The upper shell of a hand-sized robot tool: it keeps dust and splashes (IP54) off the electronics and carries no tool load.

Heights are from its lower rim. It stands on a 2 mm foam band on a metal housing, 100 mm square with R10 corners, and has to centre itself in the housing's mouth, 94 mm square with R7 corners. Its top is at 19.5 mm, where a rubber ring 71 mm across lies on it and a round metal spigot of 61 mm passes through. The ring has room underneath for a mark up to 0.5 mm high at 33.2 mm radius.

Four metal arms lie underneath, on the diagonals. They reach 17 mm high out to 32.5 mm from the axis, 13 mm out to 46 and 8.5 mm out to 56.4; a screw head on each reaches 10.7 mm at 51 mm.

Black, and cheap at 1,500 a year.

With no load to carry, this can be a plain shell, so I mould it in black PC-ABS. One tool then replaces milling a curved hood from a block 1,500 times a year.

The outside flows from the 100 mm square to the 71 mm circle through seven sections with bulging sides. It narrows all the way up, so it leaves the mould in one direction without slides. The inside follows at 2.5 mm at rim and top. Its ceiling, 17 mm up, lies on the ends of the metal arms, which support it against the ring's pressure.

Eight ribs, two to a side and 56 mm apart, reach 5 mm below the rim. They enter the mouth with about 0.25 mm to spare and have sloped feet to find it. They are 1.2 mm thick at the foot and at most 1.5 mm where they join the 2.5 mm wall, against sink marks.

The opening is 61.4 mm at the top, 0.2 mm clear of the spigot all round. The gate goes under the ring.

The part in CadQuery (millimetres):

```python
"""Cover."""

import math
import cadquery as cq

CORE_W = 80
FLOOR_T, LEDGE_H = 9, 31
ROOM_STEPS = [(FLOOR_T, 81), (24, 85), (28, 88), (LEDGE_H, 90), (35, 92), (40, 94)]  # steps of the housing's pocket: height over the housing's underside, and width; the last is the mouth
MOUTH_W = ROOM_STEPS[-1][1]
COVER_ROWS = [(0, 50, None, 0), (4, 49.7, 66, 1), (8, 48.5, 63.8, 4), (11.3, 46.6, 59.7, 9),
              (14.1, 44, 53.8, 16), (16.7, 40.4, 45.7, 25), (19.5, 35.5, 35.5, 35)]
COVER_ROOM_ROWS = [(0, 47.5, None, 0), (3.5, 47.2, 63.5, 1), (7, 46.2, 61.3, 4), (9.8, 44.6, 57.4, 9),
                   (12.3, 42.2, 51.3, 16), (14.7, 38.9, 43.6, 25), (17, 35, 35, 35)]
COVER_H, COVER_WALL = COVER_ROWS[-1][0], 2.5
RIB_PITCH, RIB_T, RIB_W, RIB_DROP = 56, 1.2, 2.5, 5  # ribs that centre the cover
SPIGOT_D = 61


def pillow(height, half, diagonal, bulge):
    """A section of the cover: four bulging sides and four corners, all tangent arcs."""
    bulge = math.radians(bulge)
    centre = (diagonal - half) / (math.sqrt(2) - 1 - math.tan(bulge / 2)) if diagonal else CORE_W / 2
    radius = half - centre * (1 + math.tan(bulge / 2))
    x, y, middle = centre + radius * math.cos(bulge), centre + radius * math.sin(bulge), centre + radius / math.sqrt(2)
    start, end = cq.Vector(x, -y, height), cq.Vector(x, y, height)
    side = cq.Edge.makeThreePointArc(start, cq.Vector(half, 0, height), end) if bulge else cq.Edge.makeLine(start, end)
    corner = cq.Edge.makeThreePointArc(end, cq.Vector(middle, middle, height), cq.Vector(y, x, height))
    return cq.Wire.assembleEdges([edge.rotate(cq.Vector(0, 0, 0), cq.Vector(0, 0, 1), angle)
                                  for angle in range(0, 360, 90) for edge in (side, corner)])


def dome(rows):
    return cq.Workplane(obj=cq.Solid.makeLoft([pillow(*row) for row in rows]))


def cover_ribs():
    """Eight ribs, whose feet stand about 0.25 inside the housing's mouth."""
    outer = MOUTH_W / 2 - 0.2
    height = RIB_DROP + COVER_H
    growth = 2 * height * math.tan(math.radians(0.6))
    profile = (
        cq.Workplane("XZ")
        .polyline([(outer - 4, -RIB_DROP), (outer - 0.8, -RIB_DROP), (outer - 0.05, 1.5 - RIB_DROP), (outer, 0.5), (outer + 1.5, 0.5),
                   (outer + 0.5, 7.5), (outer - 4, 13.5)])
        .close()
        .extrude(2 * RIB_T, both=True)
    )
    rib = (
        cq.Workplane("XY", origin=(outer, 0, -RIB_DROP))
        .rect(2 * RIB_W, RIB_T)
        .workplane(offset=height)
        .rect(2 * RIB_W + growth, RIB_T + growth)
        .loft(ruled=True)
        .intersect(profile)
    )
    return [rib.translate((0, y, 0)).rotate((0, 0, 0), (0, 0, 1), angle)
            for angle in range(0, 360, 90) for y in (-RIB_PITCH / 2, RIB_PITCH / 2)]


def cover_opening():
    return cq.Workplane(obj=cq.Solid.makeCone(SPIGOT_D / 2 + 0.25, SPIGOT_D / 2 + 0.2, COVER_WALL,
                                              cq.Vector(0, 0, COVER_H - COVER_WALL), cq.Vector(0, 0, 1)))


cover = dome(COVER_ROWS).cut(dome(COVER_ROOM_ROWS))
for rib in cover_ribs():
    cover = cover.union(rib)

result = cover.cut(cover_opening())
```
